We need the rigid half of a capacitive vacuum cell, 20,000 a year. Its lower face is the datum, with the origin at its centre.

An alumina diaphragm, 20.6 mm across and 0.45 mm thick, is fused under it by a glass ring that is open over the middle 14 mm. The lower face carries a printed electrode and a guard ring, 10 mm across in all. The gap between the discs is 0.04 mm, which leaves 0.02 mm between this print and the diaphragm's, each 0.01 mm thick. It must breathe upward to the air.

Three 0.4 mm wires come down from above at 8.8 mm radius, at 100, 116 and 132 degrees. Each must reach a printed land under the disc and be bonded with conductive epoxy. A plastic skirt with a 19.2 mm bore presses on the upper face with 800 N, and the metal bore round the cell is 21.4 mm. The fixed electrode must stay still while the diaphragm moves by thousandths of a millimetre.

Stillness is the main demand, so this is a plain alumina disc 3 mm thick. That is 6.7 times the diaphragm's thickness and makes it about 300 times as stiff in bending. Using the diaphragm's material keeps the fused joint free of unequal expansion.

It is pressed, fired and ground flat, then printed. All holes run along the axis, so pressing can form them. The three wire holes are 0.7 mm across, which leaves 0.15 mm round each wire for epoxy. They lie outside the 14 mm opening, where the glass ring surrounds each land.

A fourth 0.7 mm hole lets the gap breathe. At 6 mm radius it lies midway between the guard's edge at 5 mm and the glass at 7 mm, with 0.65 mm to each. The disc is 21 mm across: the skirt gets a 0.9 mm wide seat, and the bore clears it by 0.2 mm.

The part in FreeCAD (millimetres):

```python
"""Cell base. A flat disc, printed on its lower face. The glass ring is a coat, for which the assembly leaves room."""

import FreeCAD as App
import Part
from FreeCAD import Vector
from math import cos, radians, sin

CELL_D, BASE_T = 21, 3
LEAD_HOLE = 0.7
LEAD_CIRCLE_R = 8.8
LEAD_ANGLES = (132, 116, 100)
CELL_VENT_X = 6
LEAD_FEET = [(LEAD_CIRCLE_R * cos(radians(a)), LEAD_CIRCLE_R * sin(radians(a))) for a in LEAD_ANGLES]

base = Part.makeCylinder(CELL_D / 2, BASE_T)
holes = [Part.makeCylinder(LEAD_HOLE / 2, BASE_T + 2, Vector(x, y, -1)) for x, y in LEAD_FEET + [(CELL_VENT_X, 0)]]
base = base.cut(holes)

result = base
Part.show(result)
```
